In an air-operated chemical valve this part closes the seat and also keeps the liquid out of the actuator, with nothing sliding in the liquid. Heights count from the face that its rim lies on. The seat has a 16 mm bore and a 1.5 mm wide land sloping 20° into it, with the land's outer edge 15 mm below that face.

The chamber is 34 mm in diameter. Its rim recess is 44 mm wide and holds a 40 × 2 mm O-ring; the housing clamps the rim 2 mm above the face. A piston with an M5 stud moves the part by 4 mm and presses it shut with 278 N, and a backing disc will be shaped to suit its dry side. Liquids are deionised water, isopropanol and dilute hydrofluoric acid, to 90 °C and 4.1 bar. The target is 200,000 openings. The shop cuts plastic no thinner than 0.5 mm, and makes 400 of these a year.

Head, diaphragm and rim are one piece of PTFE, turned from rod, so there is no joint for liquid to pass. The M5 hole is blind and stops 2.6 mm short of the wet tip.

The head is 20 mm across and covers the 19 mm land with a matching 20° cone. At 278 N the land carries 278 / 82 = 3.4 MPa.

The diaphragm is 0.5 mm thick, the thinnest the shop cuts. A flat web would have to stretch through the stroke, so this one is an arch that leaves the neck at 25° and rolls as the poppet lifts. The neck is 10 mm, which leaves 2.5 mm round the thread and a web 12 mm wide. Radii of 0.8 mm ease both roots.

The rim is flat, 2 mm thick and 43.8 mm across, and it presses on the O-ring. I estimate a strain swing of about 5%, beyond PTFE's elastic range, so the life has to be proved by a cycle test.

The model, in CadQuery:

```python
"""Supply poppet."""

from math import cos, radians, sin, tan
import cadquery as cq

BORE = 16  # of the valve seat
PITCH = {4: 0.7, 5: 0.8, 6: 1}  # metric coarse
PLAY = 0.2
RIM, CHAMBER, SEAT, LAND, REACH, NECK = 44, 34, BORE, 1.5, 15, 10
SEAT_ANGLE, SEAT_WALL = 20, 2
RIM_T, HEAD_T, NECK_L, STUD, STUD_L = 2, 4, 1, 5, 9
MEMBRANE = 0.5
WEB_ANGLE, ROOT_R = 25, 0.8  # the web leaves the neck at this slope and arches to the rim; it rolls outward as it lifts


def turned(profile):
    """A solid of revolution about z from (diameter, z) corners; a point marked "arc" is the middle of one."""
    points = [(p[0] / 2, *p[1:]) for p in profile]
    outline = cq.Workplane("XZ").moveTo(*points[0])
    for a, b in zip(points, points[1:]):
        if "arc" in a:
            outline = outline.threePointArc(a[:2], b)
        elif "arc" not in b:
            outline = outline.lineTo(*b)
    return outline.close().revolve(360, (0, 0, 0), (0, 1, 0))


def arc(d, z, radius, start, end):
    """Three points of a profile round a centre; angles count from +z toward the axis."""
    a, b, c = [(d - 2 * radius * sin(radians(t)), z + radius * cos(radians(t))) for t in (start, (start + end) / 2, end)]
    return [a, (*b, "arc"), c]


def core_depth(d, depth):
    return depth + 3 * PITCH[d]


def stub(outline):
    return turned([(0, outline[0][1]), *outline, (0, outline[-1][1])])


def seat_cone(d):
    """Height of the sealing cone at diameter d."""
    return -REACH + (d / 2 - SEAT / 2 - LAND) * tan(radians(SEAT_ANGLE))


def arch(behind):
    """The diaphragm's web, so far behind its wet face, from the root at the neck out to the chamber's edge."""
    radius = ((CHAMBER - NECK) / 2 - ROOT_R) / sin(radians(WEB_ANGLE)) + ROOT_R
    return arc(CHAMBER, -radius, radius + behind, WEB_ANGLE, 0)


def rooted(web, radius, slope):
    """The web, led by a root radius that starts at that slope."""
    d, z = web[0]
    return arc(d + 2 * radius * sin(radians(WEB_ANGLE)), z - radius * cos(radians(WEB_ANGLE)), radius, slope, WEB_ANGLE)[:2] + web


def poppet_wet_side():
    """From the tip over the sealing cone and the neck to the diaphragm's edge."""
    tip, head, web = SEAT - 2, SEAT + 2 * SEAT_WALL, rooted(arch(0), ROOT_R, 90)
    return [(tip, seat_cone(tip)), (head, seat_cone(head)), (head, HEAD_T - REACH), (NECK, web[0][1] - NECK_L), *web]


def poppet_dry_side():
    """From the hub to the back of the rim."""
    return [*rooted(arch(MEMBRANE), -ROOT_R, 0), *arc(CHAMBER, MEMBRANE + ROOT_R, -ROOT_R, 0, 90)[1:], (CHAMBER + 2 * ROOT_R, RIM_T)]


def hub():
    """Where the disc bears on the poppet."""
    return poppet_dry_side()[0][1]


piece = stub([*poppet_wet_side(), (RIM - PLAY, 0), (RIM - PLAY, RIM_T), *poppet_dry_side()[::-1]])

bearing = cq.Workplane("XY", origin=(0, 0, hub()))
thread = bearing.circle(STUD / 2).extrude(-(STUD_L + 1.5 * PITCH[STUD]))
core = bearing.circle((STUD - PITCH[STUD]) / 2).extrude(-core_depth(STUD, STUD_L))

result = piece.cut(thread).cut(core)
```
